A floating ball robot carries two lithium packs on its deck, and it can be rolled right over. Each pack needs a tray that keeps it from shifting.

The pack is 90 × 44 × 40 mm with rounded edges, weighs 0.33 kg and is wrapped only in shrink film, so nothing hard may press on it. Datum is the tray's centre on the deck. The deck is 3 mm aluminium with two M3 threads at ±32 mm along the pack. A 4.8 mm wide strap goes round pack, tray and deck across the middle, and its inner sides are 49.2 mm apart. Lengthwise there is room for 100 mm.

The air inside is dry. The packs come out for service, the trays stay. Two per robot makes 40 a year.

The strap holds the pack down, so the tray only has to locate it sideways, against 3.2 N when the robot lies on its side. Walls 2 mm thick, which stand 8 mm above the floor, do that, with 0.3 mm of play round the pack. The outside comes to 94.6 × 48.6 mm, which passes between the strap's sides.

The floor is 6 mm thick. Over each deck thread a counterbore leaves 2 mm under the screw's head. An M3 button head is 1.65 mm high, so its top lies more than 2 mm below the pack and can't wear through the film.

A 48 × 30 mm opening between the screws saves nylon where the floor does no work; the pack rests on the rim that is left.

PA12 is tough and does not conduct. For 40 trays a year, printing beats a mould.

The model, in FreeCAD:

```python
"""Battery tray."""

import FreeCAD as App
import Part
from FreeCAD import Vector

CLEAR = {2: 2.4, 3: 3.4, 4: 4.5, 5: 5.5, 6: 6.6}
BATTERY = (90, 44, 40)
TRAY_WALL, TRAY_FLOOR, TRAY_H, TRAY_PLAY, TRAY_SCREW_X = 2, 6, 14, 0.3, 32
TRAY_W = BATTERY[1] + 2 * (TRAY_PLAY + TRAY_WALL)


def rounded_box(length, width, height, radius, z=0):
    """Box centred on the Z axis, standing on z, with rounded upright edges."""
    box = Part.makeBox(length, width, height, Vector(-length / 2, -width / 2, z))
    upright = [e for e in box.Edges if e.BoundBox.ZLength > height / 2]
    return box.makeFillet(radius, upright)


length = BATTERY[0] + 2 * (TRAY_PLAY + TRAY_WALL)
tray = rounded_box(length, TRAY_W, TRAY_H, 4)
tray = tray.cut(rounded_box(length - 2 * TRAY_WALL, TRAY_W - 2 * TRAY_WALL, TRAY_H, 2, TRAY_FLOOR))
for x in (-TRAY_SCREW_X, TRAY_SCREW_X):
    tray = tray.cut(Part.makeCylinder(CLEAR[3] / 2, TRAY_H, Vector(x, 0, -1)))
    tray = tray.cut(Part.makeCylinder(3.3, TRAY_H, Vector(x, 0, TRAY_WALL)))
tray = tray.cut(rounded_box(2 * TRAY_SCREW_X - 16, BATTERY[1] - 14, TRAY_H, 5))

result = tray.removeSplitter()
Part.show(result)
```
